Design the first compound gear of a toy robot's gearbox. It turns freely on a fixed 2 mm steel pin. Distances run along the pin from the motor-side wall.

- Far wall at 8.0 mm. A collar round the pin stands 0.4 mm off the motor-side wall.
- Input: acetal pinion, 9 teeth, module 0.5, shift +0.35, from 2.6 to 6.2 mm, centres 11.0 mm, 2,700 rpm. Your gear turns at 694 rpm.
- Output: acetal wheel, 41 teeth, shift -0.35, from 0.4 to 2.4 mm, centres 12.5 mm, to turn at 152 rpm. Its own pinion, 5.7 mm across, continues to 7.8 mm.
- Another wheel, from 5.2 to 7.2 mm, comes within 2.4 mm of your pin's axis.

A stalled motor puts 0.6 N on the input teeth and 2.2 N on the output teeth. Dry, indoors. 100,000 a year.

The speeds fix the teeth: 9 x 2,700 / 694 = 35 on the wheel, and 41 x 152 / 694 = 9 on the pinion. Both mates are acetal, so I mould this gear in PA6 to avoid running like on like.

The wheel is 2 mm wide and lies from 2.8 to 4.8 mm, between the two neighbouring wheels. The pinion fills 0.6 to 2.8 mm and overlaps its mate by 1.8 mm. With a form factor of 0.3, its teeth see 2.2 / (1.8 x 0.5 x 0.3) = 8.1 MPa, which is low for PA6.

Beyond the wheel a 4.2 mm hub runs on to 7.8 mm, so the gear cannot wander. Its radius of 2.1 mm clears the wheel that comes within 2.4 mm. The bore is 2.1 mm, and each end has 0.2 mm of play. One face is dished to a 1.2 mm web. Part of the hub's end is sunk 0.8 mm, so the gate's scar cannot rub on the wall.

CAD program (FreeCAD, mm):

```python
"""First gear. z = 0 is the wheel's face 2.8 mm from the motor-side wall, and z runs toward the far wall."""

import math
import FreeCAD as App
import Part
from FreeCAD import Vector

WALL = 1.2
RIB_DRAFT = 0.5  # degrees, on the hub
PLAY = 0.2  # at each end of the gear
FINE = 0.5
FINE_SHIFT = 0.35
BACKLASH = 0.12
PINION_TEETH = 9
FIRST_TEETH = 35
CASE_IN = 4  # half the room between the gearbox walls
GEAR_END = CASE_IN - PLAY
FIRST_X = -1.2
FINE_W = 2
GEAR_BORE = 2.1
PIN_CAP = 4.4
PIN_COLLAR_H = 0.4
GATE_STEP, GATE_SUNK = 0.6, 0.8  # a step in the hub's end keeps the gate's scar off the wall


def polar(radius, angle):
    return Vector(radius * math.cos(math.radians(angle)), radius * math.sin(math.radians(angle)), 0)


def rounds(d, z0, z1, angle=0):
    """A round boss or hole, d across at z0."""
    height = abs(z1 - z0)
    start, direction = Vector(0, 0, z0), Vector(0, 0, z1 - z0)
    if angle:
        return Part.makeCone(d / 2, d / 2 - height * math.tan(math.radians(angle)), height, start, direction)
    return Part.makeCylinder(d / 2, height, start, direction)


def teeth(count, module, shift):
    """Involute teeth of 20 degrees, the first on +x."""
    pitch = module * count / 2
    base = pitch * math.cos(math.radians(20))
    root = pitch + module * (shift - 1.25)
    tip = pitch + module * (shift + (1 if count > 10 else 0.85))
    involute = lambda r: math.tan(math.acos(base / r)) - math.acos(base / r)
    thick = module * (math.pi / 2 + 2 * shift * math.tan(math.radians(20)) - BACKLASH)
    half = lambda r: math.degrees(thick / (2 * pitch) + involute(pitch) - involute(max(r, base)))
    foot = max(root, base)
    middle = (foot + tip) / 2
    edges = []
    for k in range(count):
        turn = 360 / count * k
        low = [polar(r, turn - half(r)) for r in (root, foot, middle, tip)]
        high = [polar(r, turn + half(r)) for r in (root, foot, middle, tip)]
        if foot > root:
            edges.append(Part.makeLine(low[0], low[1]))
        edges.append(Part.Arc(low[1], low[2], low[3]).toShape())
        edges.append(Part.makeLine(low[3], high[3]))
        edges.append(Part.Arc(high[3], high[2], high[1]).toShape())
        if foot > root:
            edges.append(Part.makeLine(high[1], high[0]))
        edges.append(Part.makeLine(high[0], polar(root, turn + 360 / count - half(root))))
    return Part.Face(Part.Wire(edges))


def fine_wheel(count, face):
    """Module 0.5, dished on one face to a web."""
    wheel = teeth(count, FINE, -FINE_SHIFT).extrude(Vector(0, 0, FINE_W))
    return wheel.cut(rounds(FINE * count - 4, face, WALL if face else FINE_W - WALL, 10))


foot = PIN_COLLAR_H - GEAR_END - FIRST_X
top = GEAR_END - FIRST_X

wheel = fine_wheel(FIRST_TEETH, FINE_W)
pinion = teeth(PINION_TEETH, FINE, FINE_SHIFT).translated(Vector(0, 0, foot)).extrude(Vector(0, 0, -foot))
hub = rounds(4.2, WALL, top, RIB_DRAFT)
bore = rounds(GEAR_BORE, foot, top)
gate = Part.makeBox(PIN_CAP - GATE_STEP, 2 * PIN_CAP, GATE_SUNK, Vector(GATE_STEP, -PIN_CAP, top - GATE_SUNK))

gear = wheel.fuse(pinion).fuse(hub).removeSplitter()
gear = gear.cut(bore).cut(gate)

result = gear.removeSplitter()
Part.show(result)
```
